The drone has no tail fin, so an upright surface at each wing tip keeps it straight. This one is for the left tip and needs at least 140 cm² of side area.

Datum: the leading edge in the tip plane; x outboard, y aft, z up.
- The wing's section there is 9% thick, its trailing edge at y 148, z 4. The skins are 0.3 mm thick and end in the tip plane.
- An 8 mm spar tube ends 3.8 mm inboard. Its axis would meet the tip plane at y 44.4, z 3.1, and runs 28.4° aft of x.
- A rib's outer face lies at x -12.5. On it sits a compass, 2.5 thick, 12 long and 6 high, at y 16, z 2.6.

Stay within 25 mm outboard, and within 200 mm above the datum. Side gusts press with about 6 N. Keep magnetic material away. Sun to 45 °C; 150 a year.

It has to turn the wing's section upward without a step, stay hollow and plug into thin skins. That is one piece of PA12 from the powder printer, painted. Nylon does not disturb the compass.

The section bends up on a 15 mm radius and rises to 158 mm above the datum. The chord shrinks from 136 mm above the bend to a rounded tip, which gives about 154 cm². The outside stays within 21 mm of the tip plane.

The wall is 0.8 mm, so the upright part weighs about 25 g; only the last 12 mm are solid. An opening at the foot lets loose powder out.

A plug 12 mm long with a 1 mm wall slides inside the skins and gives them a glue face on both sides. It is hollow, so the compass fits within it. A block in the plug has an 8.35 mm bore that takes almost 9 mm of the spar, so side loads reach the spar as well as the skins. The front edge of the bore's end just breaks through the block, in a slit about 3 mm by 0.3 mm; the rest of the end is closed and stops the spar.

The part in FreeCAD (millimetres):

```python
"""Left winglet. The brief's datum lies at x 630, y 360, z 92 here; the axes run the same way."""

import math
import FreeCAD as App
import Part
from FreeCAD import Vector

BOND = 0.2
SLIP = 0.35  # play of a tube or pin that is glued into a sintered seat
WING_WALL = 0.3
ROOT_X, TIP_X = 63, 630
ROOT_LE, ROOT_TE = Vector(ROOT_X, 37.5, 101), Vector(ROOT_X, 240.5, 90.4)
TIP_LE, TIP_TE = Vector(TIP_X, 360, 92), Vector(TIP_X, 508, 96)  # 4.5 degrees of washout
FOIL_THICK, FOIL_CAMBER, FOIL_REFLEX = 0.09, 0.2, 0.6  # reflexed section
FOIL_EDGE = 0.4  # half the trailing edge's thickness
FOIL_POINTS = 16
BEND_R, WINGLET_CANT = 15, 1
WINGLET = [  # z, y of the leading edge, y of the trailing edge
    (130, 380, 509), (160, 392, 512), (190, 405, 515), (213, 416, 517.5), (228, 427, 519), (238, 441, 520), (245, 461, 520.5), (249, 487, 521), (250, 506, 520.5)]
WINGLET_WALL, WINGLET_PLUG, PLUG_DEPTH = 0.8, 12, 1.5  # a piece of its own that plugs into the skins
SPAR_AT = 0.3
SPAR_D = 8
SPAR_FROM = 10
SPAR_L = 630


def eased(rows, at):
    """The row at `at`, on smooth curves through the rows that never overshoot them."""
    k = max(i for i in range(len(rows) - 1) if i == 0 or rows[i][0] <= at)
    step = rows[k + 1][0] - rows[k][0]
    t = (at - rows[k][0]) / step

    def slope(i, c):
        p, q = ((rows[j + 1][c] - rows[j][c]) / (rows[j + 1][0] - rows[j][0]) for j in (max(i - 1, 0), min(i, len(rows) - 2)))
        return 2 * p * q / (p + q) * step if p * q > 0 else 0

    return [(1 + 2 * t) * (1 - t) ** 2 * rows[k][c] + t * (1 - t) ** 2 * slope(k, c) + t * t * (3 - 2 * t) * rows[k + 1][c] + t * t * (t - 1) * slope(k + 1, c) for c in range(1, len(rows[0]))]


def halved(rows):
    """The rows, with one more between each two."""
    places = [at for a, b in zip(rows, rows[1:]) for at in (a[0], (a[0] + b[0]) / 2)] + [rows[-1][0]]
    return [(at, *eased(rows, at)) for at in places]


def rod(start, way, d, length):
    return Part.makeCylinder(d / 2, length, start, way)


def loft(sections, ruled=False):
    return Part.makeLoft(sections, True, ruled, False, 8)


def foil_height(u, chord, side):
    """Height of the upper (side 1) or lower (-1) surface over the chord line, at the fraction u of the chord."""
    half = 5 * FOIL_THICK * (0.2969 * u**0.5 - 0.126 * u - 0.3516 * u**2 + 0.2843 * u**3 - 0.1036 * u**4)
    return chord * (FOIL_CAMBER * u * (1 - u) * (FOIL_REFLEX - u) + side * half) + side * FOIL_EDGE * u


def foil_side(le, te, side, depth=0.0, up=Vector(0, 0, 1), edge=0.1):
    """Points from the leading to the trailing edge on one side of the section, `depth` under the surface, ending where its half thickness is `edge`."""
    chord, along = (te - le).Length, (te - le).normalize()
    end = next(u / 500 for u in range(500, 0, -1) if sum(s * foil_height(u / 500, chord, s) for s in (1, -1)) / 2 - depth >= edge - 1e-6)
    points = [le + along * (depth * 1.15)]
    for k in range(1, FOIL_POINTS + 1):
        u = end * (k / FOIL_POINTS) ** 2
        rise = (foil_height(u, chord, side) - foil_height(u * 0.99, chord, side)) / (0.01 * u * chord)
        sink = depth / math.hypot(1, rise)
        points.append(le + along * (u * chord + side * rise * sink * 1.15) + up * (foil_height(u, chord, side) - side * sink))
    return points


def spline(points):
    curve = Part.BSplineCurve()
    curve.interpolate(Points=points, Parameters=[float(i) for i in range(len(points))])
    return curve.toShape()


def foil_wire(le, te, depth=0.0, blunt=False, **more):
    """A closed section; a hollow in it is blunt at the front."""
    upper, lower = (foil_side(le, te, side, depth, **more) for side in (1, -1))
    if blunt:
        edges = [spline(upper[:2:-1]), Part.LineSegment(upper[3], lower[3]).toShape(), spline(lower[3:])]
    else:
        edges = [spline(upper[::-1] + lower[1:])]
    return Part.Wire([*edges, Part.LineSegment(lower[-1], upper[-1]).toShape()])


def wing_edges(x):
    t = (x - ROOT_X) / (TIP_X - ROOT_X)
    return ROOT_LE + (TIP_LE - ROOT_LE) * t, ROOT_TE + (TIP_TE - ROOT_TE) * t


def wing_point(x, u):
    """The point on the camber line at x and the fraction u of the chord."""
    le, te = wing_edges(x)
    return le + (te - le) * u + Vector(0, 0, sum(foil_height(u, (te - le).Length, s) for s in (1, -1)) / 2)


def wing_slice(x0, x1, depth=WING_WALL + BOND, edge=0.6, blunt=False):
    """A length of the room inside the wing."""
    return loft([foil_wire(*wing_edges(x), depth, blunt, edge=edge) for x in (x0, x1)], True)


def winglet(depth=0.0):
    """The winglet with the bend at its foot, `depth` under the outside."""
    centre = Vector(TIP_X, 0, (TIP_LE.z + TIP_TE.z) / 2 + BEND_R)
    full, sections = 90 - WINGLET_CANT, []
    for k in range(7):
        t = max(k / 6, 0.06 * (depth > 0))  # the hollow begins behind a web
        up = Vector(-math.sin(math.radians(full * t)), 0, math.cos(math.radians(full * t)))
        spot, twist = centre - up * BEND_R, up * ((TIP_LE.z - TIP_TE.z) / 2 * (1 - t))
        sections.append(foil_wire(spot + twist + Vector(0, TIP_LE.y + 12 * t, 0), spot - twist + Vector(0, TIP_TE.y, 0), depth, depth > 0, up=up, edge=0.3 if depth else 0.1))
    bend, sections = loft(sections), sections[-1:]
    for z, y0, y1 in halved(WINGLET)[:-6 if depth else None]:
        x = spot.x + (z - spot.z) * math.tan(math.radians(WINGLET_CANT))
        sections.append(foil_wire(Vector(x, y0, z), Vector(x, y1, z), depth, depth > 0, up=up, edge=0.3 if depth else 0.1))
    return bend.fuse(loft(sections)).removeSplitter()


SPAR_ROOT = wing_point(ROOT_X, SPAR_AT)
SPAR_WAY = (wing_point(TIP_X, SPAR_AT) - SPAR_ROOT).normalize()  # the wing slides on along its spar


def bar_section(root, x, wide, low, high):
    start = root + SPAR_WAY * ((x - ROOT_X) / SPAR_WAY.x)
    corners = [start + Vector(0, y, z) for y, z in ((-wide / 2, low), (wide / 2, low), (wide / 2, high), (-wide / 2, high))]
    return Part.makePolygon(corners + corners[:1])


def swept(root, x0, x1, wide, low, high):
    """A bar along the spar's direction from x0 to x1, round a point of the wing's root."""
    return Part.Face(bar_section(root, x0, wide, low, high)).extrude(SPAR_WAY * ((x1 - x0) / SPAR_WAY.x))


def make_left_winglet():
    start = TIP_X - WINGLET_PLUG
    tip = winglet().fuse(wing_slice(start, TIP_X + 0.3, edge=0.5)).removeSplitter()
    tip = tip.cut(wing_slice(start - 1, TIP_X - 0.6, PLUG_DEPTH, 0.4, True))
    tip = tip.cut(wing_slice(TIP_X - 2, TIP_X + 2.5, PLUG_DEPTH + 0.7, 0.4, True))
    tip = tip.cut(winglet(WINGLET_WALL))
    bar = swept(SPAR_ROOT, start + 0.5, TIP_X - 1.5, 14, -20, 20).common(wing_slice(start, TIP_X, 1))
    tip = tip.fuse(bar).removeSplitter()
    tip = tip.cut(rod(SPAR_ROOT + SPAR_WAY * SPAR_FROM, SPAR_WAY, SPAR_D + SLIP, SPAR_L + 0.5))
    return tip.removeSplitter()


result = make_left_winglet()
Part.show(result)
```
